A small seal that closes the gap between one electrical pin and the ceramic it passes through. Each feedthrough uses ten, so 4,000 are needed a year.

- Seat, height 0: a metallised alumina boss, 3 across, with a 1.7 hole.
- The pin, 1.42 across, stands in the middle of the hole. It is a nickel alloy that expands about twice as much as alumina, and this part alone holds it.
- The nearest identical seal is 4.07 away, centre to centre; keep at least 1 of air between them.
- A plug comes down to height 5.5.
- Air outside, ultra-high vacuum inside, no closed pockets.
- Joints made near 920 °C, then bakes to 450 °C.

The pin and the ceramic pull this part in different directions, so it needs a metal close to alumina and a wall that gives. Kovar does the first. For the second, the lower 1.2 of the bore is opened to 1.7, the same as the hole below, which leaves a 0.35 wall between the two brazes and keeps the space open to the chamber.

Above that the bore is 1.5 for a length of 1.6, a gap of 0.04 round the pin for the filler. A brim 2.8 across and 0.3 thick gives a 0.55 wide land on the boss, with 0.1 left outside for the fillet. Neighbouring brims are 1.27 apart. The total height is 2.8. At 4,000 a year they are turned and parted from bar, tumbled, then nickel plated so that the filler wets them.

The model, in CadQuery:

```python
"""Cap."""

import cadquery as cq

PIN_ROOM = 1.7  # the pin grows freely in this bore, which vents to the chamber
CAP_D, CAP_H, CAP_BORE, CAP_RELIEF = 2.4, 2.8, 1.5, 1.2
BRIM_D, BRIM_T = 2.8, 0.3  # its fillet stays on the boss

cap = (
    cq.Workplane("XY")
    .circle(CAP_D / 2)
    .extrude(CAP_H)
    .union(cq.Workplane("XY").circle(BRIM_D / 2).extrude(BRIM_T))
    .faces("<Z")
    .workplane()
    .cboreHole(CAP_BORE, PIN_ROOM, CAP_RELIEF)  # a thin wall yields between the two brazes
)

result = cap
```
